Background: a 3 inch bass speaker sounds through the back of a robot. This part holds the speaker, shuts the box behind it and carries a small amplifier board.

Positions are (x, z) in mm from the speaker's axis, z up.

1. Two upright posts, 20 wide, at x ±60, stand in front of it, with M4 threads at z ±45.
2. The speaker comes from the rear. Its frame is 78 square, with four M3 screws at (±31.5, ±31.5), and its 72.8 mm basket passes through.
3. The box, 89 square and open toward this part, comes from the front. Four M3 screws hold its ears at (±25, ±52), which reach to z ±59.
4. The board, 64 x 44, lies at the rear on M3 screws at (±27, 75) and (±27, 109), with 6 mm of air under it.
5. Nothing may rattle, and the box must stay shut.

All four neighbours want one flat face, so this is a flat plate without a bend: galvanised DX51D, 2 mm, laser-cut. The steel is heavy and stiff for its thickness, which suits a speaker mount.

It is 140 mm wide, flush with the outer sides of the posts, and runs from z −62 to 122 to take in the box's ears and the board. The corners have 6 mm radii.

The speaker's hole is 73.2 mm, 0.2 mm clear of the basket all round. Its screws end inside the shut box, where a loose nut could neither be held nor found again. Those four holes and the four for the box's ears are therefore 4.2 mm, for self-clinching M3 nuts, which also plug them. The board stands on four pressed standoffs, 8 mm long, of which 2 mm lie in the plate. The posts' holes are 4.5 mm, which lets the plate find its place on the M4 threads.

The part in CadQuery (millimetres):

```python
"""Baffle.

The origin lies on the floor, 500 mm below the speaker's axis. The rear is +y, and the plate's front face lies at y = 80.
"""

import cadquery as cq

VOICE_Z = 500
CLINCH_HOLE = {3: 4.2, 4: 5.4}  # for self-clinching nuts; a self-clinching stud takes a hole of its thread's size
POST = 20
POST_X = 60
POST_Y = (-95, 70)
SHEET = 2
BAFFLE_Z, BAFFLE_SCREW_Z = (438, 622), (455, 545)
BOARD_EDGE = 5
AUDIO_BOARD, AUDIO_Z = (64, 44), 592
WOOFER_PITCH = 63
WOOFER_HOLE = 73.2
BOX_EARS = ((25, 52), (25, -52))


def both(places):
    """Places on the left, and their mirror images on the right."""
    return [(hand * p[0], *p[1:]) for hand in (1, -1) for p in places]


def corners(size, edge=BOARD_EDGE, at=(0, 0)):
    return [(at[0] + i * (size[0] / 2 - edge), at[1] + k * (size[1] / 2 - edge)) for i in (1, -1) for k in (1, -1)]


BAFFLE_Y = POST_Y[1] + POST / 2
WOOFER_SCREWS = corners((WOOFER_PITCH, WOOFER_PITCH), 0, (0, VOICE_Z))
BOX_SCREWS = [(x, VOICE_Z + z) for x, z in both(BOX_EARS)]
AUDIO_POSTS = corners(AUDIO_BOARD, at=(0, AUDIO_Z))

baffle = (
    cq.Workplane("XZ", origin=(0, BAFFLE_Y, 0))
    .moveTo(0, sum(BAFFLE_Z) / 2)
    .rect(2 * POST_X + POST, BAFFLE_Z[1] - BAFFLE_Z[0])
    .extrude(-SHEET)
    .edges("|Y")
    .fillet(6)
    .pushPoints([(0, VOICE_Z)])
    .circle(WOOFER_HOLE / 2)
    .cutThruAll()
    .pushPoints(both([(POST_X, z) for z in BAFFLE_SCREW_Z]))
    .circle(4.5 / 2)
    .cutThruAll()
    .pushPoints(AUDIO_POSTS)
    .circle(4.2 / 2)
    .cutThruAll()
    .pushPoints(WOOFER_SCREWS + BOX_SCREWS)
    .circle(CLINCH_HOLE[3] / 2)
    .cutThruAll()
)

result = baffle
```
